- Carries and drives the track of a small toy vehicle; 200 a year. Datum: its axis and the track's middle plane; mm.
- Turns on a fixed greased journal, 38.1 across. It is pushed on from outside over sprung barbs 41 across, which then stand 12.5 outboard of the middle. A 45° conical collar stands as far inboard.
- Driven by a 24-tooth pinion, module 1.5, 20°, shift 0.5, with its axis 45.75 away. Teeth 9 wide, tips at radius 20.2, sloping to radius 15.8 at 8.5 from the middle.
- Track: 36 wide, pitch 15.32. Eyes 11.2 across lie outside 13.5 from the middle, tapering inward at 45°; pins 7.2. Within 4.5 of the middle the pins' side toward the wheel is cut away, to 0.5 outside their axes, to clear the gear; from there the cut runs out at 45°.
- Up to 10.6 N at one gear tooth, 42 N on the wheel, 73 rpm.
- Indoors, some grit.

Gear and track wheel in one piece save a joint that would have to carry the torque. The gear has 36 teeth at the middle. On both sides the body falls away to a groove, so the pinion's teeth can reach in between the two toothed bands.

Twelve pockets at the track's pitch lie on 15.32 / (2 sin 15°) = 29.6 mm. They are 11.8 mm across and narrow inward at 45°, which keeps the track central.

It is PLA, printed with its axis upright, so bore and gear teeth are unbroken beads. The track teeth are hollow, 7.5 mm deep, with walls of 1 mm laid as two wide beads.

The 38.8 mm bore runs on two lands 3.3 mm wide; 42 N on them is under 0.2 MPa. Between them it opens out, with a 20° ramp for the barbs. That leaves 1.4 mm under the gear's tooth gaps at the very middle, the thinnest place of the gear ring. The outer shoulder is flat for the barbs, the inner one conical like the collar.

CAD program (build123d, mm):

```python
"""Sprocket. Z points away from the hull."""

from math import acos, cos, degrees, pi, radians, sin, tan
from build123d import *

TRACK_W = 36
PUSH_FIT = 0.2
RUN_FIT = 0.35
HINGE_FIT = 0.4
POCKETS = 12
PITCH_R = 29.6
PIN_R = 3.6
EYE_FULL = 13.5
MODULE = 1.5
PRESSURE_ANGLE = 20
BACKLASH = 0.5
ADDENDUM, DEDENDUM = 0.95, 1.25  # in modules
ROOT_RELIEF = 0.4  # the sprockets float on their hubs
WHEEL_TEETH = 36
TOOTH_R = 28.3
POCKET_R = 5.9
SHELL = 1
POCKET_FOOT = 3.6  # where a pocket's wall runs into the rim
TOOTH_HOLLOW = 7.5  # depth
BORE_R = 19.4
MOUTH_R = 21.3
RELIEF_R = 23.3  # between the bearing lands
LAND_FROM, LAND_TO = 9, 12.3  # from the middle; the shoulder lies on a whole layer
BAND_FROM, GROOVE_AT, WHEEL_HALF = 9.6, 6.8, 3.8
BARB = 1.1
BARB_LEAD = 20


def polar(radius, angle):
    return radius * cos(radians(angle)), radius * sin(radians(angle))


def outline(points):
    """A polygon of (x, y) or (x, y, corner radius)."""
    with BuildSketch(mode=Mode.PRIVATE) as sketch:
        with BuildLine():
            Polyline(*[p[:2] for p in points], close=True)
        make_face()
        for x, y, radius in (p for p in points if len(p) > 2 and p[2]):
            fillet(sketch.vertices().sort_by_distance((x, y, 0))[0], radius)
    face = sketch.face()
    return face if face.normal_at().Z > 0 else -face


def turned(points, arc=360):
    """A body of revolution about Z, from its half section of (radius, z)."""
    with BuildPart(mode=Mode.PRIVATE) as body:
        revolve(Plane.XZ * outline(points), Axis.Z, arc)
    return body.part


def gear_radii(teeth, shift=0):
    """Root and tip."""
    return MODULE * (teeth / 2 + shift - DEDENDUM), MODULE * (teeth / 2 + shift + ADDENDUM)


def tooth_gap(teeth, shift=0):
    """One gap between involute teeth, on the X axis."""
    pressure = radians(PRESSURE_ANGLE)
    pitch_r = MODULE * teeth / 2
    base_r = pitch_r * cos(pressure)
    root_r, tip_r = gear_radii(teeth, shift)
    width = MODULE * (pi / 2 - 2 * shift * tan(pressure)) + BACKLASH / 2
    start_r, end_r = max(root_r, base_r), tip_r + 0.3

    def half_angle(radius):
        roll = acos(min(base_r / radius, 1))
        return degrees(width / 2 / pitch_r + tan(roll) - roll - tan(pressure) + pressure)

    radii = [start_r + (end_r - start_r) * k / 4 for k in range(5)]
    with BuildSketch(mode=Mode.PRIVATE) as gap:
        with BuildLine():
            upper, lower = (Spline(*[polar(r, s * half_angle(r)) for r in radii]) for s in (1, -1))
            Line(upper @ 1, lower @ 1)
            ThreePointArc(upper @ 0, (root_r - ROOT_RELIEF, 0), lower @ 0)
        make_face()
    return gap.face()


half = TRACK_W / 2
root_r, tip_r = gear_radii(WHEEL_TEETH)
neck_r = PIN_R + HINGE_FIT
cone_top = EYE_FULL - RUN_FIT
ramp_r = BORE_R + BARB + PUSH_FIT
ramp_z = LAND_FROM - (ramp_r - BORE_R) / tan(radians(BARB_LEAD))
with BuildPart() as sprocket:
    # half blank: gear, groove and toothed band outside; relief, the barb's ramp, bearing land and mouth inside
    add(turned([(RELIEF_R, 0), (tip_r, 0), (tip_r, WHEEL_HALF), (root_r, GROOVE_AT), (TOOTH_R, BAND_FROM), (TOOTH_R, half), (MOUTH_R, half),
                (MOUTH_R, LAND_TO), (BORE_R, LAND_TO), (BORE_R, LAND_FROM), (ramp_r, ramp_z), (RELIEF_R, ramp_z - RELIEF_R + ramp_r)]))
    # pockets for the eyes, with the cone that guides the track and a neck for the pin
    with PolarLocations(PITCH_R, POCKETS):
        add(turned([(0, GROOVE_AT), (neck_r, GROOVE_AT), (neck_r, cone_top - POCKET_R + neck_r), (POCKET_R, cone_top), (POCKET_R, half), (0, half)]), mode=Mode.SUBTRACT)
    # hollow teeth
    with BuildSketch(Plane.XY.offset(half)):
        Circle(TOOTH_R - SHELL)
        Circle(MOUTH_R + SHELL, mode=Mode.SUBTRACT)
        with PolarLocations(PITCH_R, POCKETS):
            Circle(POCKET_R + SHELL, mode=Mode.SUBTRACT)
            Rectangle(PITCH_R, POCKET_FOOT, mode=Mode.SUBTRACT)
    extrude(amount=-TOOTH_HOLLOW, mode=Mode.SUBTRACT)
    mirror(about=Plane.XY)
    # the outer shoulder is flat for the hub's barbs; the inner one, toward the bed, is a cone like the hub's collar
    add(turned([(BORE_R, -LAND_TO), (MOUTH_R, -LAND_TO), (MOUTH_R, BORE_R - MOUTH_R - LAND_TO)]))
    # gear teeth
    with BuildSketch():
        with PolarLocations(0, WHEEL_TEETH):
            add(tooth_gap(WHEEL_TEETH))
    extrude(amount=GROOVE_AT - 0.3, both=True, mode=Mode.SUBTRACT)

result = sprocket.part
```
